Shelves, power units and body panels of a patrol robot hang on two upright ribs; this is the right one. In mm, x runs right from the middle, y forward, z up from the floor. Its inner face is x = 132. The deck's top, z = 251, has M6 threads at x = 160, y = −347, −233, −32, 67, 248, 462. Shelves join by M5 screws at (y, z): (−350, 461), (−60, 461), (270, 461), (235, 771), (285, 771), (35, 1102), (125, 1102), (−161, 995), (−161, 1065), (29, 585), (29, 745), (−213, 767), (−213, 799). Units outside need M4 threads. The 3 mm skin passes near y = −563 and 564 at z 300, −530 and 539 at 520, −321 and 333 at 760, −221 and 280 at 1072; its top is near 1140. Leads and air must cross. A side push lifts the rib with 720 N. Yearly need: 50.

A flat plate gives every unit a face to sit on, so the rib is laser-cut from 5052 sheet, which bends without cracking. At 5 mm thick it holds seven turns of an M4 thread, so the units need no nuts.

Its edge follows the skin 4.5 mm below the surface: 3 for the shell and 1.5 of clearance.

Three feet are bent outward to reach the deck's threads. Together they are 595 mm long. The 720 N acts about 25 mm from the screws, and 18,400 N mm / 2,480 mm³ gives about 7 MPa. Between the feet the lower edge stays 13 mm above the deck.

Seven windows with 16 mm corners and three 44 mm ports let leads and air cross and save weight. The holes for panel screws are 6.6 mm for M5, so the panels' gaps can be set.

The model, in CadQuery:

```python
"""Right rib."""

import math
import cadquery as cq

UP = (0, 0, 1)
AHEAD = (0, 1, 0)
BACK = (0, -1, 0)
RIGHT = (1, 0, 0)
CLEAR = {3: 3.4, 5: 5.5, 6: 6.6}  # clearance holes
SKIN = [  # height, half width, rear, front, sag of the sides, sag of the ends, corner blend
    (160, 338, -579, 579, 12, 42, 75),
    (300, 335, -571, 572, 13, 42, 76),
    (440, 329, -556, 561, 15, 41, 78),
    (520, 321, -538, 547, 17, 40, 80),
    (580, 311, -503, 517, 19, 39, 82),
    (628, 297, -449, 467, 22, 38, 82),
    (675, 280, -388, 406, 24, 35, 78),
    (718, 267, -351, 365, 26, 32, 72),
    (760, 259, -332, 344, 27, 30, 66),
    (800, 255, -321, 334, 27, 29, 62),
    (875, 248, -303, 325, 26, 27, 60),
    (950, 241, -285, 316, 25, 26, 60),
    (1020, 233, -261, 305, 24, 25, 60),
    (1072, 223, -232, 291, 22, 23, 60),
    (1108, 205, -192, 269, 20, 20, 60),
    (1131, 173, -132, 236, 16, 16, 55),
    (1143, 120, -52, 190, 11, 11, 44),
    (1147, 45, 35, 125, 4, 4, 20),
]
WALL = 3
BOND = 0.1
FAR = 1300
SKIRT_Z = 183
BAND_LOW = 761
BAND_HIGH = 801
RECESS_BACK = -235
LOCK_Z = (653, 1003)
CAM_DEPTH = 35
DECK_END = 530
DECK_Z = 245
DECK_T = 6
DECK_TOP = DECK_Z + DECK_T
RIB_IN, RIB_T, RIB_R, RIB_CLEAR = 132, 5, 8, 1.5
RIB_OUT = RIB_IN + RIB_T
RIB_FEET, FOOT_X = ((-375, -205), (-60, 95), (220, 490)), 160
RIB_WINDOWS = [
    [(-510, 300), (-375, 300), (-375, 505), (-485, 505)],
    [(315, 300), (515, 300), (495, 505), (315, 505)],
    [(-450, 545), (-30, 545), (-30, 690), (-290, 690)],
    [(45, 545), (470, 545), (310, 690), (45, 690)],
    [(-245, 815), (-125, 815), (-125, 965), (-215, 965)],
    [(-75, 815), (115, 815), (115, 1065), (-75, 1065)],
    [(165, 815), (262, 815), (242, 1050), (165, 1050)],
]
RIB_PORTS, RIB_PORT_D = ((-190, 505), (0, 505), (190, 505)), 44
TRAY_SCREW = 19
TRAY_Z = 480
SHELF_Y, SHELF_Z = (220, 300), 790
TOP_Y, TOP_Z = (15, 145), 1121
BULKHEAD_Y, BULKHEAD_Z = 10, (560, 770)
STOP_WALL_Y, STOP_WALL_Z = RECESS_BACK + WALL, (752, 880)
SERVICE_Y = -180
SERVICE_Z = (975, 1090)
LUG_T = 2
LUG_W = 24
LUG_PAD = 22
LUG_HOLE = 22
PANEL_LUG_LEAN = 6
SHELL_LUG_LEAN = -8.5
CHEST_LUG_LEAN = 5
CHEST_PAD = 28
STUD_COLLAR = 1.5
STUD_FLANGE = 2
STUD_HOLE = 12
STUD_SEAT = STUD_COLLAR + STUD_FLANGE
STAY_Y = -12
STAY_Z = 712
BAR_D = 16
BAR_X = 22
CHEST_LOW = 208
SCAN_SLOT_Y = 475
RADAR_AT = (215, 455)
LOOKOUT_PITCH = 24
LOOKOUT_AT = ((502, 522, -21), (-505, 503, -135))
DISPLAY_AT = (20, 960)
DISPLAY_HOLES = (240, 120)
BAND_BOARD_PITCH = 170
UNIT_EAR = 12
UNITS = {  # length, width
    "Motor driver": (130, 100), "Brake resistor": (130, 60), "Contactor": (60, 60),
    "Precharge relay": (60, 50), "Side radar": (70, 40),
}


def grid(dx, dy, x=0, y=0):
    return [(x + i * dx / 2, y + j * dy / 2) for j in (1, -1) for i in (1, -1)]


def slab(x0, x1, y0, y1, z0, z1):
    return cq.Solid.makeBox(x1 - x0, y1 - y0, z1 - z0, cq.Vector(x0, y0, z0))


def polar(start, length, angle):
    return (start[0] + length * math.cos(math.radians(angle)), start[1] + length * math.sin(math.radians(angle)))


STEPS = [math.hypot(b[0] - a[0], max(abs(v - u) for u, v in zip(a[1:4], b[1:4]))) for a, b in zip(SKIN, SKIN[1:])]
RATES = [[(v - u) / h for u, v in zip(a, b)] for a, b, h in zip(SKIN, SKIN[1:], STEPS)]
SLOPES = [RATES[0], *([(p * g + q * h) / (g + h) for p, q in zip(a, b)] for a, b, h, g in zip(RATES, RATES[1:], STEPS, STEPS[1:])), [0, *RATES[-1][1:]]]


def row(s):
    """The row of SKIN at s along the profile, on smooth curves through the given rows."""
    k = 0
    while k < len(STEPS) - 1 and s > STEPS[k]:
        s, k = s - STEPS[k], k + 1
    t, h = s / STEPS[k], STEPS[k]
    return [(1 + 2 * t) * (1 - t) ** 2 * a + t * (1 - t) ** 2 * h * p + t * t * (3 - 2 * t) * b + t * t * (t - 1) * h * q for a, b, p, q in zip(SKIN[k], SKIN[k + 1], SLOPES[k], SLOPES[k + 1])]


def plan(z, half, rear, front, side_sag, end_sag, blend):
    """A level outline as eight tangent conics (two ends, two sides, four corners), each by its three poles."""
    mid, long = (front + rear) / 2, (front - rear) / 2
    wide, deep = half - side_sag, long - end_sag
    x1, y2 = wide - blend, deep - blend
    drop, lean = end_sag * (x1 / wide) ** 2, side_sag * (y2 / deep) ** 2
    y1, x2, p, q = long - drop, half - lean, 2 * drop / x1, 2 * lean / y2
    x = (x2 - q * (y1 + p * x1 - y2)) / (1 - p * q)
    poles = [(-x1, -y1), (0, -long - drop), (x1, -y1), (x, p * (x - x1) - y1), (x2, -y2), (half + lean, 0), (x2, y2), (x, y1 - p * (x - x1))]
    ring = [(way * u, mid + way * v, z) for way in (1, -1) for u, v in poles]
    return [(ring[k], ring[k + 1], ring[(k + 2) % 16]) for k in range(0, 16, 2)]


def skin_point(s, conic, t, depth):
    def on(s, t):
        return cq.Vector(*((1 - t) ** 2 * a + 2 * t * (1 - t) * b + t * t * c for a, b, c in zip(*plan(*row(s))[conic])))

    return on(s, t) - (on(s, t + 0.001) - on(s, t - 0.001)).cross(on(s + 0.1, t) - on(s - 0.1, t)).normalized() * depth


def skin(depth=0, count=48):
    """The whole body as one solid, or what lies a given depth under its surface."""
    rings = []
    for i in range(count + 1):
        net = [[skin_point(sum(STEPS) * i / count, conic, t / 4, depth) for t in range(4)] for conic in range(8)]
        if i in (0, count):
            net = [[cq.Vector(p.x, p.y, SKIN[-1][0] - depth if i else SKIN[0][0] - depth / 4) for p in points] for points in net]
        rings.append(cq.Wire.assembleEdges([cq.Edge.makeSpline(net[k] + net[(k + 1) % 8][:1], parameters=[0, 1, 2, 3, 4]) for k in range(8)]))
    return cq.Solid.makeLoft(rings)


def on_skin(body, start, way):
    """Where a line from inside meets the skin."""
    start, way = cq.Vector(start), cq.Vector(way)
    inside = cq.Edge.makeLine(start - way * FAR, start + way * FAR).intersect(body)
    return max((v.Center() for v in inside.Vertices()), key=lambda p: p.dot(way))


def outward(body, point, way):
    """The outward normal at a point of the skin."""
    spot = cq.Vertex.makeVertex(*point.toTuple())
    normal = min(body.Faces(), key=lambda f: f.distance(spot)).normalAt(point)
    return normal * math.copysign(1, normal.dot(cq.Vector(way)))


BODY, LINING = skin(), skin(WALL)


def lug_hole(at, way, lean, off=0, pad=LUG_PAD):
    """The hole for a lug on the rib's inner face (its pad rises) or so far off the outer one (its pad falls).

    The nearest corner of the pad lies a glue line under the shell that passes over it."""
    face, across = (RIB_IN, -1) if lean > 0 else (RIB_OUT + off, 1)
    point = on_skin(LINING, (face, *((at, BAND_HIGH) if way == UP else (0, at))), way)
    normal = outward(LINING, point, way)
    out = cq.Vector(0, normal.y, normal.z).normalized()
    along = out.cross(cq.Vector(RIGHT))
    corners = [
        point + cq.Vector(across * x, 0, 0) + along * (k * LUG_W / 2) + out * z
        for x, z in (polar((0, 0), length, lean) for length in (2 * LUG_T, pad)) for k in (-1, 0, 1)]
    rise = min((on_skin(LINING, p, out) - p).dot(out) for p in corners) - BOND / 2
    hole = point + out * (rise - LUG_HOLE)
    return hole.y, hole.z


def bar_screw(z):
    """The screw of the lock bar that belongs to a lock at this height."""
    point = on_skin(BODY, (0, 0, z), BACK)
    normal = outward(BODY, point, BACK)
    downhill = cq.Vector(RIGHT).cross(normal)
    bar = point + downhill * BAR_X + normal * (BAR_D / 2 + 0.05 - CAM_DEPTH)
    return bar.y, bar.z


def rib_edge(depth=WALL + RIB_CLEAR):
    """Points along a rib's edge, so deep under the skin, from the rear skirt over the crown to the scanner's slot."""
    scan_slot = slab(-FAR, FAR, SCAN_SLOT_Y, FAR, 0, CHEST_LOW)
    room = slab(RIB_OUT, FAR, -FAR, FAR, SKIRT_Z + 3, FAR).cut(scan_slot)
    cut = min(skin(depth).intersect(room).Faces(), key=lambda f: f.Center().x)
    edge = cq.Wire.assembleEdges(sorted(cut.Edges(), key=lambda e: e.positionAt(0.5).z)[3:])
    return sorted(((p.y, p.z) for p in edge.positions([k / 80 for k in range(81)])), key=lambda p: math.atan2(p[0], p[1]))


# holes in the rib, as (y, z)
FLANK_AT, HEAD_AT = ((330, BACK), (740, BACK), (350, AHEAD), (735, AHEAD)), ((1030, BACK), (840, BACK), (830, AHEAD), (930, AHEAD))
SHELL_LUGS = [  # of each shell's four, the first is screwed from behind a hatch; the others carry ball studs
    lug_hole(at, way, SHELL_LUG_LEAN, STUD_SEAT if k else 0) for heights in (FLANK_AT, HEAD_AT) for k, (at, way) in enumerate(heights)]
PANEL_LUGS = [lug_hole(at, way, PANEL_LUG_LEAN) for at, way in ((700, AHEAD), (1025, AHEAD), (-45, UP), (168, UP), (700, BACK), (908, BACK))]
CHEST_LUGS = [lug_hole(z, AHEAD, CHEST_LUG_LEAN, pad=CHEST_PAD) for z in (295, 640)]  # these stay on the ribs: the chest panel is unscrewed to change the fog cartridge
BALL_STUDS = [p for k, p in enumerate(SHELL_LUGS) if k % 4] + [(STAY_Y, STAY_Z + 16)]
BAR_SCREWS = [bar_screw(z) for z in LOCK_Z]
FOOT_HOLES = [(FOOT_X, y) for a, b in RIB_FEET for y in (a + 28, b - 28)]
LOOKOUT_SPACERS = [polar((y, z), s * LOOKOUT_PITCH / 2, angle + 90) for y, z, angle in LOOKOUT_AT for s in (1, -1)]
RIB_UNITS = [
    ("Motor driver", (-270, 370)), ("Contactor", (-110, 370)), ("Contactor", (0, 370)), ("Precharge relay", (95, 370)),
    ("Brake resistor", (225, 370)), ("Side radar", RADAR_AT),
]
RIB_SCREWS = [screw for name, at in RIB_UNITS for screw in grid(UNITS[name][0] + UNIT_EAR, UNITS[name][1] - 16, *at)]
SHELF_SCREWS = {  # from outside, through the ribs, into clinch nuts
    "tray": [(y, TRAY_Z - TRAY_SCREW) for y in (-350, -60, 270)],
    "camera": [(y, SHELF_Z - TRAY_SCREW) for y in (SHELF_Y[0] + 15, SHELF_Y[1] - 15)],
    "top": [(y, TOP_Z - TRAY_SCREW) for y in (TOP_Y[0] + 20, TOP_Y[1] - 20)],
    "service": [(SERVICE_Y + TRAY_SCREW, z) for z in (SERVICE_Z[0] + 20, SERVICE_Z[1] - 25)],
    "bulkhead": [(BULKHEAD_Y + TRAY_SCREW, z) for z in (BULKHEAD_Z[0] + 25, BULKHEAD_Z[1] - 25)],
    "stop": [(STOP_WALL_Y + TRAY_SCREW, STOP_WALL_Z[0] + z) for z in (15, 47)],
}
DISPLAY_SPACERS = grid(*DISPLAY_HOLES, *DISPLAY_AT)
BAND_SPACERS = [(k * BAND_BOARD_PITCH, (BAND_LOW + BAND_HIGH) / 2) for k in (-1, 0, 1)]

edge, low = rib_edge(), DECK_TOP + RIB_T + RIB_R
toe = DECK_END + 4
inner = cq.Plane.named("YZ", origin=(RIB_IN, 0, 0))

outline = cq.Workplane(inner).moveTo(*edge[0])
for k in range(0, len(edge) - 2, 2):
    outline = outline.threePointArc(edge[k + 1], edge[k + 2])
part = (
    outline.lineTo(toe, edge[-1][1])
    .lineTo(toe, low)
    .lineTo(-toe, low)
    .lineTo(-toe, edge[0][1])
    .close()
    .extrude(RIB_T)
)

for corners in RIB_WINDOWS:
    part = part.cut(cq.Workplane(inner).polyline(corners).close().extrude(RIB_T).edges("|X").fillet(16))

holes = {
    RIB_PORT_D: list(RIB_PORTS),
    STUD_HOLE: BALL_STUDS,
    CLEAR[6]: BAR_SCREWS + SHELL_LUGS[::4] + PANEL_LUGS + CHEST_LUGS,  # wide for M5, so that the panels' gaps can be set
    CLEAR[5]: [hole for points in SHELF_SCREWS.values() for hole in points],
    4: RIB_SCREWS,
    CLEAR[3]: DISPLAY_SPACERS + LOOKOUT_SPACERS,
    3: BAND_SPACERS,
}
for d, points in holes.items():
    part = part.cut(cq.Workplane(inner).pushPoints(points).circle(d / 2).extrude(RIB_T))

for a, b in RIB_FEET:
    foot = (
        cq.Workplane("XZ", origin=(0, b, 0))
        .moveTo(RIB_OUT, low + 5)
        .lineTo(RIB_IN, low + 5)
        .lineTo(RIB_IN, low)
        .tangentArcPoint((RIB_R + RIB_T, -RIB_R - RIB_T))
        .lineTo(FOOT_X + 18, DECK_TOP)
        .lineTo(FOOT_X + 18, DECK_TOP + RIB_T)
        .lineTo(RIB_OUT + RIB_R, DECK_TOP + RIB_T)
        .tangentArcPoint((-RIB_R, RIB_R))
        .close()
        .extrude(b - a)
    )
    part = part.union(foot)
part = part.cut(cq.Workplane("XY", origin=(0, 0, DECK_TOP)).pushPoints(FOOT_HOLES).circle(CLEAR[6] / 2).extrude(RIB_T))

result = part
```
